At the back of a quadcopter's camera cage, the two side walls need a cross tie that also shields the video transmitter from the battery behind it.

Datum in mm: floor z = 0, middle of the craft x = 0, nose to -y. The walls' inner faces are x = ±12.4 and their rear edges y = -6. One flush M2 x 6 screw comes through each 2.5 thick wall at y = -9, z = 42.3.

The transmitter is 13 thick, with its rear edge at y = -13.5 and its top at z = 49.5. It floats, so leave it at least 2. A moving cradle below reaches z = 39. Air should still pass to the transmitter. In a crash, a corner of the pack or its XT30 plug, 10.2 x 5.2, may push forward on the middle with 40 N. One per craft, 3,000 a year.

The bridge is a straight tie with an arch above it, milled from 7075-T6 and 3.6 thick. It occupies y = -10.8 to -7.2, which leaves the transmitter 2.7 and keeps the bridge just inside the walls' rear edges.

The tie runs from z = 40.4 to 44.2, clear of the cradle below. If it takes the 40 N alone at mid-span, the moment is 40 x 24.8 / 4 = 248 N mm. Its modulus is 3.8 x 3.6² / 6 = 8.2 mm³, so the stress is 30 MPa.

The arch rises to z = 52.8, which is 3.3 above the transmitter. A window between tie and arch lets air through and saves weight, and at 6.5 high it is too low for a pack. Left whole, it wouldn't stop the plug, though: 5.2 above the tie the window is still 11.3 wide, so the plug would go through with 1.1 to spare and could strike the transmitter. An upright 2 wide therefore stands at x = 0, from tie to arch. Each half is 10.4 wide at the bottom and 3.2 at the top, an opening of 44 mm² against the plug's 53. If the upright takes the 40 N at mid-height, the moment is 40 x 6.5 / 4 = 65 N mm, its modulus 2 x 3.6² / 6 = 4.3 mm³ and the stress 15 MPa.

Both ends are tapped M2, 4.6 deep, for 3.5 of screw. The thread leaves 0.8 of metal front and rear, which sets the thickness.

The model, in CadQuery:

```python
"""Rear bridge."""

import cadquery as cq

M2 = 2
M2_PILOT = 1.6
FRAME_IN = 12.4
BRIDGE_SCREW = (-9, 42.3)
BRIDGE_T = 3.6
BRIDGE = [(FRAME_IN, 40.4), (FRAME_IN, 46.3), (5, 52.8)]
BRIDGE_UPRIGHT = 2  # keeps the pack's plug out of the window
BRIDGE_WINDOW = [(BRIDGE_UPRIGHT / 2, 44.2), (11.4, 44.2), (4.2, 50.7), (BRIDGE_UPRIGHT / 2, 50.7)]


def profile(points):
    """A polygon through the bridge's thickness."""
    face = cq.Workplane("XZ").workplane(offset=-BRIDGE_SCREW[0])
    return face.polyline(points).close().extrude(BRIDGE_T / 2, both=True)


def both(half):
    """The points of one side, then their mirror images."""
    return list(half) + [(-x, z) for x, z in reversed(half)]


TAP_DEPTH, DRILL_DEPTH = 4.6, 5.8

window = (
    profile(BRIDGE_WINDOW)
    .edges("|Y").edges("not >X").fillet(1)
    .edges("|Y").edges(">X").fillet(0.85)
)

bridge = (
    profile(both(BRIDGE))
    .edges("|Y").edges(">Z").fillet(0.5)
    .cut(window)
    .cut(window.mirror("YZ"))
)
for side, end in ((1, ">X"), (-1, "<X")):
    bridge = (
        bridge.faces(end)
        .workplane(origin=(side * FRAME_IN, *BRIDGE_SCREW))
        .cboreHole(M2_PILOT, M2, TAP_DEPTH, DRILL_DEPTH)
    )

result = bridge
```
